At the back of a labelling mandrel, a ring closes the gap behind a charged sleeve and lets four posts through to the mandrel's body.

Positions are from the mandrel's axis, y up, and from the body's rear face.

- Body: 140 mm across, bore 100, with a recess 106 across and 3.5 deep at the rear. Two hoses and their fittings need the full bore.
- Sleeve round the body: 178 mm across at the rear, at 30 kV. It must be held from behind and covered.
- Posts at x ±30, y ±52. Each has a 20 mm shoulder, then a neck 11.95 across and 5.5 long, then an M10 stud that screws into the body.
- An M4 screw at x = 80 brings the voltage to the sleeve from behind.
- The cavity's rim is 181 mm across.

60 are needed each year.

The ring touches the 30 kV sleeve on one side and faces earthed parts on the other, so it is made of acetal, which insulates. It is turned from tube, which saves boring out the middle, and drilled and reamed in a jig.

Its outside is 178 mm, the same as the sleeve, so from behind it covers the live rear face completely, though its chamfered front edge doesn't touch the outermost 0.5 mm. It is still 1.5 mm smaller than the cavity's rim all round. The 100 mm bore leaves the hoses the body's full opening.

A spigot 105.9 across and 3 long centres the ring in the body's recess. The plate is 6 mm thick, half a millimetre more than the posts' necks are long. So the post shoulders clamp the ring against the body before the necks can touch it, and no screws of its own are needed. The four post holes are reamed to 12 mm, which leaves the necks 0.05 mm. One 4.5 mm hole passes the voltage screw.

The model, in build123d:

```python
"""Mandrel ring. z = 0 is its own rear face, 6 mm behind the body's rear face, and z runs toward the body."""

import math
from collections import namedtuple
from build123d import *

UP = (0, 0, 1)
SIDES = (-1, 1)
LEAD = 0.5  # chamfer of the rim and the spigot, and lead-in of the post holes
PITCH = {3: 0.5, 4: 0.7, 5: 0.8, 6: 1, 8: 1.25, 10: 1.5, 12: 1, 16: 2, 20: 1.5}  # thread pitches; M12 and M20 are fine threads
CLEAR = {3: 3.4, 4: 4.5, 5: 5.5, 6: 6.6, 8: 9, 10: 11}
SINK = {4: 8, 5: 10, 6: 11, 8: 14, 10: 18}
Holes = namedtuple("Holes", "kind d points way depth blind sink", defaults=(False, None))


def cleared(m, points, way, depth, sink=0):
    return Holes("drill", CLEAR[m], points, way, depth, False, (SINK[m], sink) if sink else None)


def reamed(d, points, way, depth, blind=False):
    return Holes("ream", d, points, way, depth, blind)


POST_SPOTS = [(a * 30, b * 52) for a in SIDES for b in SIDES]
POST_ROOT = 12
MANDREL_D = 178
MANDREL_BORE = 100
RING_T = 6
RING_SPIGOT_D, RING_SPIGOT_L, RING_PLAY = 106, 3, 0.1
TERMINAL = (80, 0)
RING_HOLES = [reamed(POST_ROOT, [(x, y, 0) for x, y in POST_SPOTS], UP, RING_T), cleared(4, [(*TERMINAL, 0)], UP, RING_T)]


def chamfered(diameter, z0, z1):
    return [(diameter / 2 - LEAD, z0), (diameter / 2, z0 + LEAD), (diameter / 2, z1 - LEAD), (diameter / 2 - LEAD, z1)]


RING_R = (RING_SPIGOT_D - RING_PLAY) / 2
RING_OUTSIDE = [*chamfered(MANDREL_D, 0, RING_T), (RING_R, RING_T), (RING_R, RING_T + RING_SPIGOT_L - LEAD), (RING_R - LEAD, RING_T + RING_SPIGOT_L)]


def bends(points, closed):
    """For each corner: where its arc starts, its middle, where it ends, its radius and its turn (left is positive)."""
    out = []
    for k, (x, y, r) in enumerate(points):
        here = Vector(x, y)
        if not r or not closed and k in (0, len(points) - 1):
            out.append((here, here, here, 0, 0))
            continue
        a, b = (here - Vector(points[k - 1][:2])).normalized(), (Vector(points[(k + 1) % len(points)][:2]) - here).normalized()
        turn = math.atan2(a.cross(b).Z, a.dot(b))
        run = r * math.tan(abs(turn) / 2)
        out.append((here - a * run, here + (b - a).normalized() * r * (1 / math.cos(turn / 2) - 1), here + b * run, r, turn))
    return out


def outline(points):
    """A sketch of straight sides and rounded corners."""
    corners = bends(points, True)
    with BuildSketch() as sketch:
        with BuildLine():
            for before, (start, middle, end, radius, _) in zip([corners[-1], *corners], corners):
                if (start - before[2]).length > 1e-6:
                    Line(before[2], start)
                if radius:
                    ThreePointArc(start, middle, end)
        make_face()
    return sketch.sketch


def turned(points, mode=Mode.ADD):
    revolve(Plane.XZ * outline([(r, z, 0) for r, z in points]), Axis.Z, mode=mode)


def pegs(diameter, points, way, length, mode=Mode.ADD):
    with Locations(*(Plane(origin=p, z_dir=way) for p in points)):
        Cylinder(diameter / 2, length, align=(Align.CENTER, Align.CENTER, Align.MIN), mode=mode)


def cones(wide, narrow, points, way):
    with Locations(*(Plane(origin=p, z_dir=way) for p in points)):
        Cone(wide / 2, narrow / 2, (wide - narrow) / 2, align=(Align.CENTER, Align.CENTER, Align.MIN), mode=Mode.SUBTRACT)


def drill(rows):
    for row in rows:
        pegs(row.d, row.points, row.way, row.depth, Mode.SUBTRACT)
        if row.kind == "tap" and row.blind:  # the tap drill runs on three pitches
            pegs(row.d - PITCH[row.d], row.points, row.way, row.depth + 3 * PITCH[row.d], Mode.SUBTRACT)
        if row.kind == "ream":
            cones(row.d + 2 * LEAD, row.d, row.points, row.way)
        if row.kind == "countersink":
            cones(row.sink[0], row.d, row.points, row.way)
        elif row.sink:
            pegs(row.sink[0], row.points, row.way, row.sink[1], Mode.SUBTRACT)


outside = RING_OUTSIDE
bore = MANDREL_BORE
holes = RING_HOLES

with BuildPart() as part:
    turned([(bore / 2, outside[0][1]), *outside, (bore / 2, outside[-1][1])])
    drill(holes)

result = part.part
```
